An idler passes the drive to a printer's feed roller, whose gear swings into mesh each time the cover shuts. It runs on a fixed steel collar 3.6 mm across and 2.0 long, between the frame's face and a shaft head 5 across and 0.6 thick. The driving pinion has 12 teeth, is 12.0 away and lies 0.2 to 3.1 from the frame; the roller's gear has 22, is 14.5 away and lies 0.8 to 3.3 from it. Both are acetal, module 0.5, with profile shift +0.3. A large wheel sweeps across the shaft's end 3.1 from the frame. Tooth load is about 5 N in use and 16 N if the motor stalls. It runs dry; 50,000 a year.

Both distances give the same count: 12.0 mm is 48 teeth less 12, and 14.5 mm is 58 less 22, so 36. Profile shift is -0.3, to balance its mates.

The awkward point is the wheel sweeping over the shaft. The gear may not reach 3.1 from the frame, yet wants wide teeth. I make it 2.4 wide and sink the shaft's head into its face, in a recess 5.5 across and 0.7 deep. Head and gear then end level, 0.5 short of the wheel. The 1.7 left under the head has 0.3 of end play on the collar, and the bore is 3.75.

It shares 1.8 of width with the roller's gear: 5 / (1.8 x 0.5 x 0.4) = 14 MPa in use, and 44 at a stall, close to what damp nylon bears, so stalls must be short. I still choose PA6, moulded, because it runs dry against acetal better than acetal does.

CAD program (FreeCAD, mm):

```python
"""Idler gear. z = 0 is its face toward the frame, 0.2 from the frame's face; z points away from the frame."""

import math
import FreeCAD as App
import Part
from FreeCAD import Vector


def toward(point, distance, angle):
    return point + Vector(distance * math.cos(math.radians(angle)), distance * math.sin(math.radians(angle)), 0)


MODULE, SHIFT, BACKLASH = 0.5, 0.3, 0.12
IDLER = 36
INNER_W = 2.4
SHAFT_HEAD = (5, 0.6)
COLLAR = (3.6, 2)


def teeth_plan(teeth, shift):
    """Involute teeth of 20 degrees, one centred on +x."""
    pitch, pressure = MODULE * teeth / 2, math.radians(20)
    base, root, tip = pitch * math.cos(pressure), pitch - MODULE * (1.25 - shift), pitch + MODULE * (1 + shift)
    middle = (root + tip) / 2

    def involute(a):
        return math.tan(a) - a

    at_base = (MODULE * (math.pi / 2 + 2 * shift * math.tan(pressure)) - BACKLASH / 2) / (2 * pitch) + involute(pressure)

    def point(r, side, k):
        half_angle = math.degrees(at_base - involute(math.acos(min(base / r, 1))))
        return toward(Vector(0, 0, 0), r, 360 * k / teeth + side * half_angle)

    edges = []
    for k in range(teeth):
        edges += [
            Part.LineSegment(point(root, 1, k - 1), point(root, -1, k)).toShape(),
            Part.Arc(point(root, -1, k), point(middle, -1, k), point(tip, -1, k)).toShape(),
            Part.LineSegment(point(tip, -1, k), point(tip, 1, k)).toShape(),
            Part.Arc(point(tip, 1, k), point(middle, 1, k), point(root, 1, k)).toShape(),
        ]
    return Part.Face(Part.Wire(edges))


bore = COLLAR[0] + 0.15
sunk = SHAFT_HEAD

gear = teeth_plan(IDLER, -SHIFT).extrude(Vector(0, 0, INNER_W))
through = Part.makeCylinder(bore / 2, INNER_W)
depth = sunk[1] + 0.1
counterbore = Part.makeCylinder((sunk[0] + 0.5) / 2, depth, Vector(0, 0, INNER_W - depth))

result = gear.cut(through).cut(counterbore)
Part.show(result)
```
